A 5 kg side panel on a lab machine is held by two screws. Once they are out it must not fall on the fitter, so each side of the panel gets a piece, welded upright to its back, that catches behind the cabinet wall above. That piece should also stiffen the panel's upright edge.

Take the panel's top edge and back face as datum. The wall's inner face lies in the same plane as the panel's back, and its lower edge is 0.8 mm above the panel. The panel's weight stands on the cabinet floor, through a rib 20 mm deep that is welded across its back near the bottom. To remove the panel, its bottom swings out 2.6°, which takes the rib off the floor, and the whole panel then drops 12 mm and comes away. Behind the panel there is 30 mm of free depth, and 490 mm of free height below its top edge. Parts are powder-coated. The year's need is 800.

Hook and stiffener can be one flat bar set on edge, so I cut both in one outline from 3.04 mm DC01 by laser, with no bending. The bar is 20 mm deep and 470 mm long, and is welded to the panel along its straight edge.

At the top a nose 6 mm thick rises 8 mm above the panel. It overlaps the wall by 7.2 mm, which the 12 mm drop frees again. The nose only keeps the top from tipping out; the rib on the floor carries the weight, and keeps the panel from dropping until its bottom is swung out. The nose stands back 0.8 mm from the wall's plane, so coating doesn't make it jam. Behind the nose the outline slants down to the full depth of the bar, which gives it a broad root.

Half the panel's weight pulling sideways on the tip gives 25 × 8 / (3.04 × 6² / 6) = 11 MPa, so strength is no concern. The lower end is cut off at a slant.

The part in OpenSCAD (millimetres):

```openscad
// Panel hook.

$fn = 96;

THICK = 3.04;
SEAM = 0.8;
RIB = 20;
HOOK_L = 470;
HOOK = [8, 6];

high = HOOK[0];
wide = HOOK[1];
play = -SEAM;

linear_extrude(height = THICK)
    polygon([
        [0, -HOOK_L],
        [0, 0],
        [play, 0],
        [play, high],
        [play - wide, high],
        [-RIB, -high],
        [-RIB, RIB - HOOK_L],
        [-wide, -HOOK_L]
    ]);
```
